- Steadies the upper part of a gas cylinder behind a welder's rear panel. The cylinder stands on a platform below.
- Datum: the middle of three 3.2 mm pilot holes in the panel; the others are at x ±110 on the same line.
- Cylinder: 204 mm across, axis 125 mm behind the panel.
- A chain, about 6 mm across its links, goes round the cylinder. The user must tighten and release it by hand, and it needs a place to hang when idle.
- Load: 70 N sideways (400 N cylinder, machine leaning 10°).
- Roof edge: 31 mm above datum, overhanging 3 mm, with an 8 mm notch at x 57.
- Roof gutter: x -94 to -79, underside 4 mm above datum, also overhanging 3 mm.
- Indoors, with drips. 3,000 a year.

A shelf with a round cutout locates the cylinder, and the chain only has to close the open side. The cutout is 210 mm across, which leaves 3 mm all round. The shelf reaches 100 mm from the panel, short of the cylinder's axis, so the cylinder goes straight in from behind.

I make it from 2 mm DC01, laser cut, bent and powder coated. Sides and back turn up to 55 mm. They stiffen the narrow shelf and give the three screws and the chain a place.

One side has an 8 mm hole for the chain's fixed end. The other has a 3 mm slot, open at the top: a link drops in edgewise and the next one, lying across, cannot follow. Any link will do, so the chain needs no tensioner.

A 6 mm finger on the back edge rises through the roof's notch and holds the idle chain. The back is cut away 3 mm clear of the gutter.

CAD program (CadQuery, mm):

```python
"""Cylinder holder.

The origin lies on the panel's face, 35 below the datum, level with the shelf's underside.
y points away from the panel and z up. HOLDER_Z, the gutter's 679 and the z of HOLDER_SCREWS count from the floor.
"""

import cadquery as cq

HALF = 180
BASE_T = 2
DECK_X = (-80, 142)
GUTTER = (-94, 679, 7.5)
CRADLE_Y = 125
CHAIN_AT = (60, 30)
FINGER_X = 57
CLEAR = 4.5
HOLDER_HALF, HOLDER_L, HOLDER_Z, HOLDER_H = 143, 100, 640, 55
HOLDER_SCREWS = [(x, HOLDER_Z + 35) for x in (-110, 0, 110)]


def block(x0, x1, y0, y1, z0, z1):
    return cq.Workplane("XY", origin=(x0, y0, z0)).box(x1 - x0, y1 - y0, z1 - z0, centered=False)


t, x = BASE_T, HOLDER_HALF - BASE_T / 2

# base and side walls, bent with an inside radius of t
tray = (
    block(-HOLDER_HALF, HOLDER_HALF, 2 * t, HOLDER_L, 0, HOLDER_H)
    .edges("|Y and <Z").fillet(2 * t)
    .cut(
        block(t - HOLDER_HALF, HOLDER_HALF - t, 2 * t, HOLDER_L, t, HOLDER_H)
        .edges("|Y and <Z").fillet(t)
    )
    .edges("|X and >Z and >Y").chamfer(12)
)

# back wall, bent up from the base
back = (
    block(6 - x, x - 6, 0, 10, 0, HOLDER_H)
    .edges("|X and <Z and <Y").fillet(2 * t)
    .cut(
        block(6 - x, x - 6, t, 10, t, HOLDER_H)
        .edges("|X and <Z and <Y").fillet(t)
    )
)

holder = (
    tray.union(back)
    .union(block(FINGER_X - 3, FINGER_X + 3, 0, t, HOLDER_H, HOLDER_H + 22))  # the idle chain hangs on this finger
    .cut(block(GUTTER[0] - 3, DECK_X[0] + 4, 0, t, GUTTER[1] - 3 - HOLDER_Z, HOLDER_H))
    .cut(cq.Workplane("XY").center(0, CRADLE_Y).circle(210 / 2).extrude(t))  # cradle for a 20 litre cylinder, 204 across
    # the chain's eye, and a slot that takes any link
    .cut(cq.Workplane("YZ").center(*CHAIN_AT).circle(8 / 2).extrude(HALF))
    .cut(block(-HALF, 0, CHAIN_AT[0] - 1.5, CHAIN_AT[0] + 1.5, CHAIN_AT[1] - 4, HOLDER_H))
    .cut(
        cq.Workplane("XZ")
        .pushPoints([(u, z - HOLDER_Z) for u, z in HOLDER_SCREWS])
        .circle(CLEAR / 2)
        .extrude(-t)
    )
)

result = holder
```
